Fixed foot of a robot arm, housing the drive of its upright first axis. Datum: that axis at floor level, x forward.

- Table: M10 bolts on a 160 mm square, two 6 mm dowels at x = 55, y = ±86.
- Reducer: fixed face at z = 178, pilot 97 × 2 mm, twelve M5 on 76 mm, 5 mm dowel at x = 38. A 54 mm pulley hub passes through.
- Lip seal round the reducer: 105 × 120 × 6.
- Turning link above: 176 mm across, underside at z = 203.
- Motor: 60 mm square, 114 long, axis at x = -66, entering from below. Its plate seats at z = 138, with M5 at x = -70 and -46, y = ±37.
- Connector plate: x = -156, M4 at y = ±52, z = 22, 68, 126.
- Bottom plate: 3 mm, on a gasket pressed to 1.2 mm, with M4 screws whose heads are 2.2 mm high. All of it stays above the floor.
- Stop pin: 16 mm, at x = 76, hit sideways with 15 kN at z = 197. It must be free to bend.

The overturning moment is 433 N m at peak, and 1.9 kN m when the arm crashes onto its stops. Coolant splash, IP67. 3,000 a year.

The base is a closed room with an inner deck, so it is cast: A356-T6 in a gravity die, with sand cores for the room, then milled. Walls are about 5 mm, but only 3 mm at the well's rim.

- The 195 mm square foot is 16 mm thick. In a crash, tilting puts 1,900 / (2 × 0.16) = 5.9 kN on each of two bolts, which an M10 bears.
- The barrel is 176 mm across at the top, like the link above, and ends 0.6 mm below it.
- A 10 mm deck carries the reducer. Two posts run 30 mm down from it to the motor plate and lead the motor's heat into the casting.
- Coolant that enters the gap meets a raised seal ring in a 170 mm well, and leaves by three 4 mm drains, one of them in the stop pin's pocket.
- The stop pin has a 55 mm deep socket. Above it a pocket opens by 40° to either side, so the pin can bend.
- The opening in the foot reaches back to x = -106 to pass the motor.

The part in CadQuery (millimetres):

```python
"""Base."""

import math
import cadquery as cq

STOCK = 1.5
OVER = 4  # a cut begins so far above its face
LEAD = 0.5  # lead-in chamfers
PRINT = 18  # length of core prints
PRESS = 0.02
METRIC = {4: (0.7, 4.5), 5: (0.8, 5.5)}  # pitch, clearance hole
UNIT_32 = {"seat": 25, "out": 97, "out_pcd": 76, "out_n": 12, "out_m": 5, "pin": 5, "track": 105}
PILOT = 2
SEAL_1 = (UNIT_32["track"], 120, 6)
JOINT_GAP = 0.6
STOP_PIN, STOP_SUNK, STOP_ROOT, STOP_FAN = 16, 55, 148, 40  # diameter, length in its socket, height of the socket's mouth, lean of the pocket's ends
ZERO_HOLE = 3  # a two-pin gauge enters the holes on both sides of a joint at its zero


def rounded(x0, x1, y0, y1, r):
    """The four corner wheels of a rounded rectangle."""
    return [(x1 - r, y0 + r, r), (x1 - r, y1 - r, r), (x0 + r, y1 - r, r), (x0 + r, y0 + r, r)]


def polar(r, angle, x=0, y=0):
    return (x + r * math.cos(math.radians(angle)), y + r * math.sin(math.radians(angle)))


def ring(pcd, n):
    return [polar(pcd / 2, 180 / n + 360 * k / n) for k in range(n)]


def grid(xs, ys):
    return [(x, y) for x in xs for y in ys]


BASE_R, WALL = 88, 5
FOOT, FOOT_H, FOOT_PITCH, FOOT_HOLE = 195, 16, 160, 12
FOOT_PINS = [(55, 86), (55, -86)]
OUTPUT_1, DECK, WELL, SEAL_RING, DRAINS = 178, 10, 170, 131, (-140, 140)  # reducer 1 stands on a deck in a drained well
BASE_TOP = OUTPUT_1 + UNIT_32["seat"] - JOINT_GAP
BOX_X, BOX_HALF, BOX_TOP = -156, 64, 138  # connector box
HATCH, HATCH_SINK = [(0, 0, 74), (-94, 26, 12), (-94, -26, 12)], 7  # opening in the foot
HATCH_SCREWS = [*(polar(80, a) for a in range(-105, 106, 30)), *grid((-66,), (-58, 58)), *grid((-105,), (-40, 40)), (-112, 0)]
PANEL_WINDOW, PANEL_SCREWS = rounded(-46, 46, 22, 122, 8), grid((-52, 52), (22, 68, 126))
POST_SCREWS_1, POST_1 = grid((-70, -46), (-37, 37)), 30  # two cast posts carry motor 1 and lead its heat into the deck
STOP_AT = (76, 0)
STOP_BOSS = [(*STOP_AT, 15), (BASE_R + 6, 0, 24)]  # it holds the stop pin against the barrel's wall
ZERO_LUG = -99


def arcs(wheels, grow=0):
    """Start, middle and end of each arc of a band drawn anticlockwise round wheels (x, y, r)."""
    hubs = [(x, y, r + grow) for x, y, r in wheels]
    leaves = [math.atan2(yb - ya, xb - xa) - math.acos((ra - rb) / math.hypot(xb - xa, yb - ya))
              for (xa, ya, ra), (xb, yb, rb) in zip(hubs, hubs[1:] + hubs[:1])]
    found = []
    for (x, y, r), start, end in zip(hubs, leaves[-1:] + leaves, leaves):
        sweep_by = (end - start) % math.tau
        found.append([(x + r * math.cos(a), y + r * math.sin(a)) for a in (start, start + sweep_by / 2, end)])
    return found


def outline(work, wheels, grow=0):
    """Draws the band round the wheels on a workplane."""
    if len(wheels) == 1:
        x, y, r = wheels[0]
        return work.moveTo(x, y).circle(r + grow)
    bends = arcs(wheels, grow)
    work = work.moveTo(*bends[0][0])
    for a, b in zip(bends, bends[1:] + bends[:1]):
        work = work.threePointArc(a[1], a[2]).lineTo(*b[0])
    return work.close()


def prism(plane, wheels, low, high, grow=0):
    return outline(cq.Workplane(plane).workplane(offset=low), wheels, grow).extrude(high - low)


def lofted(sections):
    """A ruled loft through sections (height, wheels)."""
    wires = [outline(cq.Workplane("XY", origin=(0, 0, h)), wheels, *grow).val() for h, wheels, *grow in sections]
    return cq.Workplane(obj=cq.Solid.makeLoft(wires, True))


def slab(wheels, levels):
    """A loft through one outline at levels (height, growth)."""
    return lofted([(h, wheels, grow) for h, grow in levels])


def spun(plane, points, at=(0, 0)):
    """Points (r, h) revolved about the plane's normal."""
    out = plane.toWorldCoords(polar(1, 37)) - plane.origin
    half = cq.Plane(plane.toWorldCoords(at), out, out.cross(plane.zDir))
    return cq.Workplane(half).polyline(points).close().revolve(360, (0, 0), (0, 1))


def rod(plane, d, low, high, at=(0, 0), end=None):
    return spun(plane, [(0, low), (d / 2, low), ((end or d) / 2, high), (0, high)], at)


def up(h):
    """The plane at height h that looks up."""
    return cq.Plane((0, 0, h), (1, 0, 0), (0, 0, 1))


def down(h):
    """The plane at height h that looks down."""
    return cq.Plane((0, 0, h), (1, 0, 0), (0, 0, -1))


def radial(r, angle, h):
    """The plane that looks away from the z axis, at radius r and height h."""
    return cq.Plane((*polar(r, angle), h), (0, 0, -1), (*polar(1, angle), 0))


XY = up(0)
PANEL = cq.Plane((BOX_X, 0, 0), (0, -1, 0), (-1, 0, 0))


def sunk(plane, profile, spots=((0, 0),)):
    """Round tools with one profile (r, h) at all spots."""
    tools = cq.Workplane("XY")
    for spot in spots:
        tools = tools.add(spun(plane, [(0, profile[0][1]), *profile, (0, profile[-1][1])], spot))
    return tools


def faced(plane, wheels):
    """The stock over a face."""
    return prism(plane, wheels, 0, OVER, 3)


def bored(plane, d, depth, spots=((0, 0),), lead=LEAD):
    """A round seat."""
    mouth = [(d / 2 + lead + 0.1, 0.1), (d / 2, -lead)] if lead else [(d / 2, OVER)]
    return sunk(plane, [*mouth, (d / 2, -depth)], spots)


def drilled(plane, spots, d, depth):
    return sunk(plane, [(d / 2, 0.1), (d / 2, -depth)], spots)


def reamed(plane, spots, d, depth):
    return sunk(plane, [(d / 2, 0.1), (d / 2, -depth), (d / 2 - 0.1, -depth), (d / 2 - 0.1, -depth - 0.6)], spots)


def tapped(plane, spots, m, depth):
    pitch, _ = METRIC[m]
    core, drill = round(m - pitch, 1), depth + 2 * pitch
    return sunk(plane, [(m / 2, 0.1), (m / 2, -depth), (core / 2, -depth), (core / 2, -drill)], spots)


def stop_fan(grow=0):
    """The pocket under the well's floor in which the stop pin bends, either way."""
    low, floor, half = STOP_ROOT + STOCK - grow, OUTPUT_1 + PILOT, STOP_PIN / 2 + 0.5 + grow
    flare, inner, outer = half + (floor - STOP_ROOT) * math.tan(math.radians(STOP_FAN)), STOP_AT[0] - half, WELL / 2 - 0.5 + grow
    return (
        cq.Workplane("YZ")
        .polyline([(-half - 1.5, low), (half + 1.5, low), (flare, floor), (-flare, floor)])
        .close()
        .extrude(BASE_R + WALL)
        .intersect(spun(XY, [(inner, low), (outer - 0.6, low), (outer, floor), (inner - 0.8, floor)]))
    )


def meets_barrel(edge):
    """Whether an edge lies where the connector box runs into the barrel."""
    ends = (edge.startPoint(), edge.endPoint())
    return edge.Center().x < -50 and all(math.hypot(p.x, p.y) < BASE_R + WALL for p in ends)


def base_skin():
    box = [(-12, rounded(BOX_X - 4.2, -30, -BOX_HALF - 2.7, BOX_HALF + 2.7, 8)), (BOX_TOP, rounded(BOX_X - STOCK, -30, -BOX_HALF, BOX_HALF, 6)),
           (174, rounded(-100, -30, -50, 50, 10))]
    floor, seat = OUTPUT_1 + PILOT, SEAL_1[1] / 2 - STOCK
    crest = floor + SEAL_1[2] + STOCK
    return (
        rod(XY, 2 * BASE_R + 8.2, -30, BASE_TOP + STOCK, end=2 * BASE_R)
        .union(lofted(box))
        .edges()
        .filter(meets_barrel)
        .fillet(6)
        .cut(cq.Workplane("XY", origin=(0, 0, -STOCK)).rect(500, 500).extrude(-50))
        .union(slab(rounded(-FOOT / 2, FOOT / 2, -FOOT / 2, FOOT / 2, 16), [(-STOCK, 0), (FOOT_H - 2, -0.5), (FOOT_H, -2)]))
        .union(slab(rounded(ZERO_LUG, -70, -20, 20, 6), [(165, 0), (194, -0.8), (196, -2.5)]))  # lug for the zero hole
        .cut(spun(XY, [(0, floor + STOCK), (seat - 0.3, floor + STOCK), (seat, crest), (SEAL_RING / 2, crest), (SEAL_RING / 2 + 0.4, floor),
                       (WELL / 2 - 0.5, floor), (WELL / 2, BASE_TOP + 3), (0, BASE_TOP + 3)]))
        .cut(stop_fan())
        .cut(rod(XY, STOP_PIN - 6, STOP_ROOT - STOP_SUNK + STOCK, STOP_ROOT + 2 * STOCK, STOP_AT, end=STOP_PIN - 3))
    )


def base_core():
    ceiling = OUTPUT_1 - DECK
    box = [(FOOT_H + 2, rounded(BOX_X + 11, -30, -60, 60, 8)), (BOX_TOP - 3, rounded(BOX_X + 11, -30, -58.5, 58.5, 8)), (ceiling - 0.5, rounded(-96, -30, -46, 46, 10))]
    core = (
        spun(XY, [(0, FOOT_H + 2), (82, FOOT_H + 2), (86, FOOT_H + 6), (83.5, ceiling - 4), (80, ceiling), (0, ceiling)])
        .union(lofted(box))
        .cut(rod(XY, 87, ceiling - STOCK, ceiling + 1, end=90))
    )
    for hand in (-1, 1):
        post = [(x, y, 6.5) for x, y in POST_SCREWS_1 if y * hand > 0]
        core = core.cut(slab(post, [(ceiling - POST_1 - STOCK, 0), (ceiling + 2, 1.2)]))
    return (
        core.cut(stop_fan(WALL))
        .cut(prism(XY, STOP_BOSS, STOP_ROOT - STOP_SUNK - 8, ceiling + 2))
        .union(rod(XY, 58, ceiling - 5, ceiling + 30, end=56))
        .union(slab(HATCH, [(-PRINT, -1), (-STOCK - 1, 0), (FOOT_H + 5, 0)]))
        .union(prism(PANEL, PANEL_WINDOW, -15, PRINT))
    )


top, deck, under, posts = up(BASE_TOP), up(OUTPUT_1), down(0), down(OUTPUT_1 - DECK - POST_1)
bolts = grid((-FOOT_PITCH / 2, FOOT_PITCH / 2), (-FOOT_PITCH / 2, FOOT_PITCH / 2))
_, output_clear = METRIC[UNIT_32["out_m"]]

faces = (
    cq.Workplane("XY")
    .add(faced(under, rounded(BOX_X - 5, FOOT / 2, -FOOT / 2, FOOT / 2, 10)))  # foot
    .add(faced(top, [(0, 0, BASE_R)]))  # top rim
    .add(faced(PANEL, rounded(-BOX_HALF - 3, BOX_HALF + 3, -2, BOX_TOP + 2, 4)))  # connector face
)

pockets = (
    cq.Workplane("XY")
    .add(prism(down(HATCH_SINK), HATCH, 0, HATCH_SINK + 1, 12))  # recess of the bottom plate
    .add(rod(deck, UNIT_32["out_pcd"] + 3 * UNIT_32["out_m"], -DECK - 3, -DECK))  # screw seat
    .add(prism(posts, rounded(-93, -22, -46, 46, 20.5), 0, OVER))  # seat of the motor plate
)

holes = (
    cq.Workplane("XY")
    .add(tapped(down(HATCH_SINK), HATCH_SCREWS, 4, 7))  # bottom plate threads
    .add(drilled(under, bolts, FOOT_HOLE, FOOT_H + 1))  # floor bolt holes
    .add(reamed(under, FOOT_PINS, 6, 9))  # floor dowel holes
    .add(drilled(deck, ring(UNIT_32["out_pcd"], UNIT_32["out_n"]), output_clear, DECK + 2))  # output screws
    .add(reamed(deck, [(UNIT_32["out_pcd"] / 2, 0)], UNIT_32["pin"] - PRESS, DECK + 2))  # dowel hole
    .add(reamed(up(STOP_ROOT), [STOP_AT], STOP_PIN, STOP_SUNK))  # stop pin socket
    .add(tapped(PANEL, PANEL_SCREWS, 4, 6.5))  # connector plate threads
    .add(tapped(posts, POST_SCREWS_1, 5, 12.5))  # motor plate threads
)
for a in DRAINS:
    holes = holes.add(drilled(radial(BASE_R + 1, a, OUTPUT_1 + PILOT + 2.1), [(0, 0)], 4, 6))
holes = (
    holes.add(drilled(radial(BASE_R + 2, 0, STOP_ROOT + 2.5), [(0, 0)], 4, 7))  # drain of the stop pin's pocket
    .add(reamed(radial(-ZERO_LUG + 1, 180, 188), [(0, 0)], ZERO_HOLE, 4))  # zero hole
)

base = (
    base_skin()
    .cut(base_core())
    .cut(faces, clean=False)
    .cut(pockets, clean=False)
    .cut(holes, clean=False)
    .cut(bored(up(OUTPUT_1 + PILOT + SEAL_1[2]), SEAL_RING + 3, 0, lead=0), clean=False)  # seal ring
    .cut(bored(up(OUTPUT_1 + PILOT + SEAL_1[2]), SEAL_1[1], SEAL_1[2]), clean=False)  # seal seat H8
    .cut(bored(up(OUTPUT_1 + PILOT), UNIT_32["out"], PILOT), clean=False)  # output pilot H7
    .cut(bored(deck, 60, DECK + 2), clean=False)  # hub hole
    .cut(bored(top, STOP_PIN + 1.5, BASE_TOP - STOP_ROOT, [STOP_AT], lead=0), clean=False)  # room round the stop pin
)

result = base
```
